Design the skirt panel for the short side of a wheeled machine base. It hides the frame and keeps splashes out, and must come off for service.

Lengths are from the panel's middle, depths from its outer face.

- At each end stands a frame web, 3 mm thick, whose inner face is 838.5 mm from the middle. Its 9 mm holes lie 48 mm deep, 20 mm below and 140 mm above mid-height, for M6 screws.
- The welded frame scatters, so leave about 1.5 mm at each end for shims.
- Frame posts begin 63.5 mm deep.
- Behind the panel's middle stands an upright frame stay, 3 mm thick and as high as the panel. Its front edge lies 15.6 mm deep.
- Two square tubes, 12.7 mm and 1664 mm long, will be welded inside along the top and bottom edges.
- Above: a band whose lower edge is 449 mm from the floor. Below: leave about 90 mm free.
- Loads: kicks and leaning. Indoors, wet at times.
- 60 a year.

A long cover that unscrews at its ends wants a flat sheet with a flange at each end. I use 1.9 mm DC01, laser-cut and folded; at 60 a year no press tool pays. Bare DC01 rusts in the wet, so the panel is painted once its tubes are welded in.

The panel is 1673.9 mm long between webs 1677 mm apart, which leaves 1.5 mm at each end for a shim. Shims are then left out or doubled to suit the frame. It is 356 mm high, from 90 to 446 mm above the floor, and so clears the band by 3 mm.

The flanges are 58 mm deep. That takes the screw line at 48 mm and stays 5.5 mm clear of the posts. Each has two 7 mm holes for M6.

The long edges stay unfolded, because the welded tubes stiffen them. The tubes reach 14.6 mm deep, so a kick or a lean in the middle brings them against the stay after 1 mm. Between the end bends there are 1666 mm of flat sheet, enough for the 1664 mm tubes.

CAD program (FreeCAD, mm):

```python
"""Side panel. Its outer face is z = 0; y points down from mid-height."""

import math

import FreeCAD as App
import Part
from FreeCAD import Vector

SHEET = 1.52
SKIN = 1.9
WALL = 3.04
BASE_D = 1920
SEAM = 120  # from each corner
SEAM_Y = BASE_D / 2 - SEAM
SHIM_T = SHEET
SIDE_PANEL_L = 2 * SEAM_Y - WALL - 2 * SHIM_T
SKIRT_H = 356
PANEL_FLANGE = 58
PANEL_BOLT_IN, PANEL_BOLTS = 48, (-20, 140)
UP = Vector(0, 0, 1)
BOTH = (-1, 1)


def holes(spots, way, d, depth):
    """Holes into a face that looks along way."""
    return [Part.makeCylinder(d / 2, depth, Vector(*s), Vector(*way) * -1) for s in spots]


def flange(a, b, height, t):
    """A flange folded up from the edge a to b of a sheet that lies to its left; inside radius t."""
    a, b = Vector(*a), Vector(*b)
    out = (b - a).normalize().cross(UP)
    k = math.sqrt(0.5)

    def at(u, v):
        return a + out * u + UP * v

    section = Part.Wire([
        Part.Arc(at(0, 0), at(2 * t * k, 2 * t * (1 - k)), at(2 * t, 2 * t)).toShape(),
        Part.LineSegment(at(2 * t, 2 * t), at(2 * t, height)).toShape(),
        Part.LineSegment(at(2 * t, height), at(t, height)).toShape(),
        Part.LineSegment(at(t, height), at(t, 2 * t)).toShape(),
        Part.Arc(at(t, 2 * t), at(t * k, 2 * t - t * k), at(0, t)).toShape(),
        Part.LineSegment(at(0, t), at(0, 0)).toShape(),
    ])
    return Part.Face(section).extrude(b - a)


length = SIDE_PANEL_L

# Its long edges stay flat; stiffeners are welded along them
x, y = length / 2 - 2 * SKIN, SKIRT_H / 2
p = Part.makeBox(2 * x, SKIRT_H, SKIN, Vector(-x, -y, 0))
flanges, drills = [], []
for s in BOTH:
    flanges.append(flange((s * x, -s * y), (s * x, s * y), PANEL_FLANGE, SKIN))
    drills += holes([(s * length / 2, -v, PANEL_BOLT_IN) for v in PANEL_BOLTS], (s, 0, 0), 7, SKIN)
p = p.fuse(flanges).removeSplitter().cut(drills)

result = p
Part.show(result)
```
